A camera platform hangs from two upright rails, and this is the front one. Heights are from the rails' foot.

Its twin stands 14 mm behind it, 18 mm thick from front to back, with M5 threads at 10, 53 and 271 mm. M5 x 40 cap screws go in from the front and mustn't stand proud. Between the rails sit the platform's bracket, from 0 to 61 mm, and an 18 mm spacer block that ends level with the top.

A 64 mm round hub slides along the pair, its centre going from 93 to 229 mm. Hub and clamp washer press on opposite sides of the rails. Tongues of 10 mm and 6 mm reach into the gap from those two sides, and they must never touch.

The pair carries a 15 kg camera 185 mm to one side, doubled in a sudden stop. Weight counts. We need 100 a year.

Half of the doubled moment falls on this rail: 294 N × 0.185 m / 2 = 27 N m. I choose 18 mm square 6061-T6 bar. At a screw hole about 917 mm³ is left, so the stress is 30 MPa, which suits aluminium and keeps the weight down. The 18 mm also settles the clamp: the tongues take 16 mm, so 2 mm stays open and the washer always grips the rails.

The length is 279 mm, which covers the hub's travel with the bracket below and the spacer above. The edges have a 1 mm radius.

The three holes run front to back, across the bending direction, so they take metal from the middle of the section where it works least. Each is 5.5 mm, with a 9 mm counterbore 5.2 mm deep that sinks a 5 mm head. From there an M5 x 40 crosses 12.8 mm of rail and the 14 mm gap, and has 13.2 mm left for the rear rail's thread.

CAD program (build123d, mm):

```python
"""Front rail."""

from build123d import *

M5_CLEAR = 5.5
M5_HEAD_BORE = 9
RAIL = 18
RAIL_CORNER = 1
RAIL_L = 279
RAIL_SCREWS = (10, 53, 271)  # from the rail's foot
RAIL_COUNTERBORE = 5.2
counterbored = True

with BuildPart() as part:
    with BuildSketch(Plane.YZ):
        RectangleRounded(RAIL, RAIL, RAIL_CORNER)
    extrude(amount=RAIL_L)
    with Locations(*[(x, 0, RAIL / 2) for x in RAIL_SCREWS]):
        if counterbored:
            CounterBoreHole(M5_CLEAR / 2, M5_HEAD_BORE / 2, RAIL_COUNTERBORE)
        else:
            Hole(5 / 2)  # M5

result = part.part
```
